Two cross-drilled air passages in an anodised aluminium cylinder body have to be closed for good where they come out at its side. Each ends in a 4.5 mm reamed hole with a 90° countersink, 5.2 mm wide, in the floor of a flute 0.4 mm deep and 6.5 mm wide. The hole opens into a bore's 20.6 mm end seat, 2.3 mm below that floor. Nothing may stand into the seat or beyond the body's side. The air is at 10 bar, 15 in the proof test, and may be damp. The assembler has a small press. We need 6,000 a year.

At 15 bar the air pushes on a 4.5 mm hole with 1.5 × 15.9 = 24 N, so a press fit can hold the plug without a thread or a separate seal. Its shank is 4.54 mm, 0.04 mm over the hole. I turn it from 303 stainless, which stands damp air, in one clamping.

A 45° cone under the head lands in the countersink. It stops the plug at the right depth and seals metal to metal. The 5.2 mm head is 0.4 mm thick, so it fills the flute's depth and ends level with the body's side. The shank reaches 2.1 mm down, 0.2 mm short of the seat. A 0.3 mm chamfer starts it in the hole.

CAD program (CadQuery, mm):

```python
"""Passage plug. Pressed in until its cone seats; z = 0 is the floor of the flute, and the head ends level with the body's side."""

import cadquery as cq

EDGE = 0.3  # broken edges and lead-ins
FLUTE_DEPTH = 0.4
PLUG_SEAT_D = 4.5
PLUG_HEAD_D = 5.2
PLUG_PRESS, PLUG_L = 0.04, 2.1  # the anodising tightens it further; it seals metal to metal, and ends 0.2 short of the seat
PLUG_D = PLUG_SEAT_D + PLUG_PRESS
PLUG_CONE_L = (PLUG_HEAD_D - PLUG_D) / 2

plug = (
    cq.Workplane("XZ")
    .polyline([
        (0, -PLUG_L),
        (PLUG_D / 2 - EDGE, -PLUG_L),
        (PLUG_D / 2, -PLUG_L + EDGE),
        (PLUG_D / 2, -PLUG_CONE_L),
        (PLUG_HEAD_D / 2, 0),
        (PLUG_HEAD_D / 2, FLUTE_DEPTH),
        (0, FLUTE_DEPTH),
    ])
    .close()
    .revolve(360, (0, 0, 0), (0, 1, 0))
)

result = plug
```
